The rear main bearing of a geared joint motor needs a seat in the fixed body, and it can only be fitted after the gears are in. Take the body's rear face as datum.

- Body: 68 mm bore, and six M2 threads on a 72.5 mm circle, first at 20° from the cable exit.
- Bearing: 65 mm outside, from 3.2 mm ahead to 3.8 mm behind. A shim, 0.2 mm nominal, goes against its front face.
- Ring gear: fills the bore up to 4.5 mm ahead.
- Planets: sweep a 60.8 mm diameter up to 3.7 mm ahead.
- Stator: 77.04 mm bore all round, to 3 mm behind.
- Rotor: turns 5.4 mm behind.

The bearing brings 2.4 kN radially, and its thrust points forward. Made 1,500 times a year, for -20 to 50 °C.

Thrust points forward, so the retainer is a flanged ring that the load presses on to the body; its screws only keep it there. It is turned from 6061-T6 tube, then notched and drilled.

- **Pilot:** 67.98 mm, reaching 4.3 mm into the body. It stops 0.2 mm short of the ring gear, so the flange seats on the body and not on the gear.
- **Bearing seat:** 65.02 mm, a sliding fit, so the bearing goes home without force through its balls. The wall to the pilot is 1.5 mm.
- **Lip:** 0.9 mm thick, it backs the shim. Its 62.4 mm bore clears the planets by 0.8 mm all round.
- **Flange:** 76.6 mm across, inside the stator's bore, and 4 mm thick. Notches open to the outside sink the M2 heads below its rear face, clear of the rotor.

The part in CadQuery (millimetres):

```python
"""Bearing retainer. z points to the rear, and the body's rear face lies at z = 32."""

import cadquery as cq

EDGE = 0.3
LEAD_IN = 0.5
OUTPUT_BEARING = (50, 65, 7, 54.5, 62)
CARRIER_BEARING, CARRIER_BEARING_Z = OUTPUT_BEARING, 28.8  # a tilt of 55 N m puts 2.4 kN on each, of about 6.5 kN static rating
SHIM_T = 0.2
SEAT_PLAY = 0.02
RING_D = 68
DOWEL_ANGLE = 50
BASE_END_Z = 32
WEB_BORE = 62.4
RETAINER_D, RETAINER_END_Z = 76.6, 36
RETAINER_Z, RETAINER_PLAY = 27.7, 0.02
RETAINER_SCREWS, RETAINER_CIRCLE = 6, 72.5
RETAINER_HOLE, RETAINER_NOTCH, RETAINER_SEAT_Z = 2.4, 4.4, 33.9
RETAINER_ANGLE = DOWEL_ANGLE - 180 / RETAINER_SCREWS


def section(corners):
    """Half section of a turned piece."""
    return cq.Workplane("XZ").polyline([(d / 2, z) for d, z in corners]).close()


SHIM_SEAT_Z = CARRIER_BEARING_Z - SHIM_T
RETAINER_SEAT_D = CARRIER_BEARING[1] + SEAT_PLAY

pilot = RING_D - RETAINER_PLAY
retainer = (
    section([
        (WEB_BORE, RETAINER_Z), (pilot, RETAINER_Z), (pilot, BASE_END_Z), (RETAINER_D, BASE_END_Z), (RETAINER_D, RETAINER_END_Z),
        (RETAINER_SEAT_D, RETAINER_END_Z), (RETAINER_SEAT_D, SHIM_SEAT_Z), (WEB_BORE, SHIM_SEAT_Z)])
    .revolve(360, (0, 0, 0), (0, 1, 0))
    .faces(">Z").edges().chamfer(EDGE)
    .faces("<Z").edges(cq.selectors.RadiusNthSelector(-1)).chamfer(LEAD_IN)
)
retainer = (
    retainer
    .copyWorkplane(cq.Workplane("XY", origin=(0, 0, RETAINER_END_Z)))
    .polarArray(RETAINER_CIRCLE / 2, RETAINER_ANGLE, 360, RETAINER_SCREWS)
    .hole(RETAINER_HOLE)
)
notches = (
    cq.Workplane("XY", origin=(0, 0, RETAINER_SEAT_Z))
    .polarArray(RETAINER_CIRCLE / 2 + RETAINER_NOTCH / 2, RETAINER_ANGLE, 360, RETAINER_SCREWS)
    .slot2D(2 * RETAINER_NOTCH, RETAINER_NOTCH)
    .extrude(RETAINER_END_Z - RETAINER_SEAT_Z)
)

result = retainer.cut(notches)
```
